Design the body that carries the three drives of a small hanging card robot. We need 20 a year; they are used indoors.

Datum: the centre, with z = 0 at the height of the drive shafts. The three legs are 120° apart. In each leg's frame x points outward and y runs along the shaft toward the servo.

- Servo: lies on its side, shaft at x = 29. Its case is 22.8 × 12.2 mm, centred at x = 23.7; with its shaft tower it spans y = 16.5 to 45. The lugs are 2.5 mm thick, with their rear faces at y = 29 and 2.2 mm holes 27.8 mm apart. Stall torque is 0.18 N·m.
- Arm: a 0.4 mm card tab lies on your top face, its middle at z = 0. It is held by a 2.9 × 9.5 tapping screw at (20.5, −1). The tab bends at x = 29 and must be free to give there.
- Hanging: a screw eye with a 2.6 mm thread reaches down to z = −8 at the centre.

One PLA print suits 20 a year. It lies on its flat underside with the posts upright, and the screw holes are drilled to size afterwards.

The core is 9.2 mm thick, just enough for the 9.1 mm of root screw below the tab. It ends at x = 26, 3 mm short of the bend, so the tab can give. Three windows lighten it.

Each servo lies on a 3.3 mm plate between two posts 6.5 mm square. They stand 23.2 mm apart, which leaves 0.2 mm at each end of the case. At stall the two lug fasteners share a couple of 0.18 / 0.0278 = 6.5 N.

The outer lug takes a 2 mm tapping screw in a 1.6 mm pilot. At the inner lug the core's top is only 0.2 mm below the screw's axis and blocks a driver from the front. That lug is bolted from behind its post instead, with an M2 countersunk bolt and a square nut dropped into a pocket that stops it turning.

CAD program (CadQuery, mm):

```python
"""Hub."""

import math
import cadquery as cq

LEGS = {1: 0, 2: 120, 3: 240}
SHOULDER_R = 29
CARD = 0.4  # 300 g/m2
ROOT_SCREW = (20.5, -1)
ROOT_PILOT_D = 2.3
SERVO_L = 22.8
SERVO_W = 12.2
LUG_Z = 16
LUG_T = 2.5
LUG_PITCH = 27.8
LUG_HOLE_D = 2.2
CASE_X = SERVO_W / 2 - SERVO_L / 2  # middle of the case from the shaft
SERVO_Y = 45  # the servo's bottom in the leg's frame; its shaft is in line with the shoulder crease
SMALL_PILOT_D = 1.6
SINK_D = 4.4
NUT_FLATS, NUT_H = 4, 1.2  # DIN 562 M2, square
SEAT_PLAY = 0.4  # 0.2 at each end of the MG90S case, 22.8 long
LEAD_IN = 0.4
PLATE_T = 3.3
HUB_TOP, SEAT_Z = -CARD / 2, -SERVO_W / 2
HUB_BOTTOM = SEAT_Z - PLATE_T
WEB_X, GUSSET = 20, 8
POST, POST_R = 6.5, 0.8
POST_Y = SERVO_Y - LUG_Z
POST_X = [SHOULDER_R + CASE_X + side * (SERVO_L + SEAT_PLAY + POST) / 2 for side in (-1, 1)]
LUG_BOLT_X, LUG_SCREW_X = (SHOULDER_R + CASE_X + side * LUG_PITCH / 2 for side in (-1, 1))  # MG90S lug holes
NUT_PLAY, BOLT_ROOM = 0.2, (2.6, 3.8)
CHEEK_Y = POST_Y - LUG_T - SEAT_PLAY  # the core guides the inner lug down its post
CORE_R, CHEEK_X = 26, POST_X[0] + POST / 2  # the core ends short of the crease, so that the tab can give
WINDOW_AT, WINDOW, WINDOW_R = (11, -1), (10, 12), 3  # under each root tab
CORE = [(CORE_R, -15), (CORE_R, 6), (CHEEK_X, 17), (CHEEK_X, CHEEK_Y), (4, CHEEK_Y)]  # one third of the core's outline
EYE_PILOT_D = 2


def turned(point, angle):
    x, y = point
    c, s = math.cos(math.radians(angle)), math.sin(math.radians(angle))
    return (x * c - y * s, x * s + y * c)


first, last = POST_X[0] - POST / 2, POST_X[1] + POST / 2

# core under the root tabs
hub = (
    cq.Workplane("XY", origin=(0, 0, HUB_BOTTOM))
    .polyline([turned(p, angle) for angle in LEGS.values() for p in CORE])
    .close()
    .extrude(HUB_TOP - HUB_BOTTOM)
    .edges(">Z")
    .chamfer(LEAD_IN)
)

# a web and a seat for each servo
seat = (
    cq.Workplane("XY", origin=(0, 0, HUB_BOTTOM))
    .polyline([
        (first, 0), (WEB_X, 0), (WEB_X, POST_Y - GUSSET), (WEB_X + GUSSET, POST_Y), (last, POST_Y),
        (last, POST_Y + POST), (first, POST_Y + POST),
    ])
    .close()
    .extrude(PLATE_T)
    .edges("|Z")
    .filter(lambda e: math.hypot(e.Center().x, e.Center().y) > POST_Y + POST)
    .fillet(POST_R)
)

# a post at each end of each servo
posts = (
    cq.Workplane("XY", origin=(0, 0, SEAT_Z))
    .pushPoints([(x, POST_Y + POST / 2) for x in POST_X])
    .rect(POST, POST)
    .extrude(SERVO_W)
    .edges("|Z")
    .fillet(POST_R)
    .edges(">Z")
    .chamfer(LEAD_IN)
)
seat = seat.union(posts)
for angle in LEGS.values():
    hub = hub.union(seat.rotate((0, 0, 0), (0, 0, 1), angle))

# windows that lighten the core
window = (
    cq.Workplane("XY", origin=(*WINDOW_AT, HUB_BOTTOM))
    .rect(*WINDOW)
    .extrude(HUB_TOP - HUB_BOTTOM)
    .edges("|Z")
    .fillet(WINDOW_R)
)

# A square nut drops in against each inner lug: the pocket's floor and side stop it turning, and its back holds it to the bolt.
pocket_w = NUT_H + NUT_PLAY
pocket_x = LUG_BOLT_X - (NUT_FLATS + NUT_PLAY) / 2 + POST / 2
pocket_y = POST_Y - LUG_T - pocket_w / 2
pocket = (
    cq.Workplane("XY", origin=(pocket_x, pocket_y, -(NUT_FLATS + NUT_PLAY) / 2))
    .rect(POST, pocket_w)
    .extrude((NUT_FLATS + NUT_PLAY) / 2)
)
flare = LEAD_IN - HUB_TOP  # the lead-in widens at 45 degrees up to z = 0
pocket_lead_in = (
    cq.Workplane("XY", origin=(pocket_x, pocket_y, -flare))
    .rect(POST, pocket_w)
    .workplane(offset=flare)
    .rect(POST + 2 * flare, pocket_w + 2 * flare)
    .loft(ruled=True)
)

# room for the bolt's end
bolt_room = cq.Workplane("XY", origin=(LUG_BOLT_X, POST_Y - LUG_T - BOLT_ROOM[1], 0)).box(
    *BOLT_ROOM, BOLT_ROOM[0], centered=(True, False, True)
)

for angle in LEGS.values():
    for tool in (window, pocket, pocket_lead_in, bolt_room):
        hub = hub.cut(tool.rotate((0, 0, 0), (0, 0, 1), angle))

# pilots for the eye and the root screws
top = cq.Workplane("XY", origin=(0, 0, HUB_TOP))
hub = hub.copyWorkplane(top).cskHole(EYE_PILOT_D, EYE_PILOT_D + 2 * LEAD_IN, 90)
hub = (
    hub.copyWorkplane(top)
    .pushPoints([turned(ROOT_SCREW, angle) for angle in LEGS.values()])
    .cskHole(ROOT_PILOT_D, ROOT_PILOT_D + 2 * LEAD_IN, 90)
)

for angle in LEGS.values():
    # pilots for the lug screws
    inner = cq.Plane(
        origin=(*turned((LUG_SCREW_X, POST_Y), angle), 0),
        xDir=(0, 0, 1),
        normal=(*turned((0, -1), angle), 0),
    )
    hub = hub.copyWorkplane(cq.Workplane(inner)).cskHole(SMALL_PILOT_D, SMALL_PILOT_D + 2 * LEAD_IN, 90, depth=POST)
    # clearance holes for the lug bolts
    outer = cq.Plane(
        origin=(*turned((LUG_BOLT_X, POST_Y + POST), angle), 0),
        xDir=(0, 0, 1),
        normal=(*turned((0, 1), angle), 0),
    )
    hub = hub.copyWorkplane(cq.Workplane(outer)).cskHole(LUG_HOLE_D, SINK_D, 90, depth=POST)

result = hub
```
